- Job: line the hollow centre of a robot's swing joint, so that cables pass through its oil-filled gear room.
- Datum: lower face of the reducer's output carrier, heights upward. The carrier and the frame above turn together, and the tube turns with them.
- Carrier bore: 80 mm, from 0 to 18 mm. Its lower face can be drilled and tapped as needed outside that bore.
- Frame deck bore: 80 mm, from 219 to 235 mm. Both bores have lead-ins on their lower edges.
- Between them a hollow shaft of 88 mm bore spins round the tube at up to about 1,050 rpm.
- Oil stands round the tube; none may reach the cables.
- Two loose cable bundles, 23 and 24 mm thick, twist by 180° each way inside. They need a clear way of at least 60 mm.
- It must go in from below.
- Quantity: 60 a year.

The tube has to seal at two bores 200 mm apart and stay clear of a shaft spinning round it. It is turned from C45 hollow bar.

At 79.8 mm outside it enters both 80 mm bores and leaves 4.1 mm to the spinning shaft. The bore is 70 mm, which leaves a 4.9 mm wall, and 2.7 mm under the ring grooves.

The grooves lie 10 and 228 mm above the carrier's face, one in each bore. Their floors lie 2.3 mm from the bore's wall, so a 3 mm O-ring is squeezed by 0.7 mm.

A 6 mm flange, 108 mm across, stops against the carrier and takes three M5 screws on a 96 mm circle. All screws are at the lower end, so the top needs no access. Both mouths of the bore are rounded, 5 mm below and 3 mm above, because the cables rub there as they twist.

The part in OpenSCAD (millimetres):

```openscad
// Cable tube, with z upward. The carrier's lower face, from which the brief measures heights, lies at z = 62.

$fn = 180;
eps = 0.01;

CLEARANCE = 5.5;  // M5
DECK_Z = 297;
CABLE_TUBE_D = 80;
CABLE_TUBE_BORE = 70;
CABLE_TUBE_FLANGE = 6;
CABLE_TUBE_FLANGE_D = 108;
RING_GROOVE_DEPTH = 2.3;
RING_GROOVE_W = 4;
SWING_REDUCER_BACK = 62;

SCREW_COUNT = 3;
SCREW_CIRCLE = 96;

CABLE_TUBE_START = SWING_REDUCER_BACK - CABLE_TUBE_FLANGE;
TUBE_R = (CABLE_TUBE_D - 0.2) / 2;
BORE_R = CABLE_TUBE_BORE / 2;
FLANGE_R = CABLE_TUBE_FLANGE_D / 2;
CHAMFER = 1;
START_RADIUS = 5;
DECK_RADIUS = 3;
O_RINGS = [72, 290];  // under the oil and above it


function arc(centre, r, start, stop, steps = 24) =
    [for (i = [0:steps])
        let (a = start + (stop - start) * i / steps)
        centre + r * [cos(a), sin(a)]];


module ring(count, circle, z) {
    for (k = [0:count - 1])
        rotate([0, 0, 360 * k / count])
            translate([circle / 2, 0, z])
                children();
}


module cable_tube() {
    rotate_extrude()
        polygon(concat(
            arc([BORE_R + START_RADIUS, CABLE_TUBE_START + START_RADIUS], START_RADIUS, 180, 270),
            [
                [FLANGE_R - CHAMFER, CABLE_TUBE_START],
                [FLANGE_R, CABLE_TUBE_START + CHAMFER],
                [FLANGE_R, SWING_REDUCER_BACK],
                [TUBE_R, SWING_REDUCER_BACK],
                [TUBE_R, DECK_Z - CHAMFER],
                [TUBE_R - CHAMFER, DECK_Z]
            ],
            arc([BORE_R + DECK_RADIUS, DECK_Z - DECK_RADIUS], DECK_RADIUS, 90, 180)
        ));
}


module ring_groove(bore, z) {
    rotate_extrude()
        translate([bore / 2 - RING_GROOVE_DEPTH, z - RING_GROOVE_W / 2])
            square([10, RING_GROOVE_W]);
}


difference() {
    cable_tube();

    for (z = O_RINGS)
        ring_groove(CABLE_TUBE_D, z);

    // Clearance holes through what the screws clamp
    ring(SCREW_COUNT, SCREW_CIRCLE, CABLE_TUBE_START - eps)
        cylinder(d = CLEARANCE, h = CABLE_TUBE_FLANGE + 2 * eps);
}
```
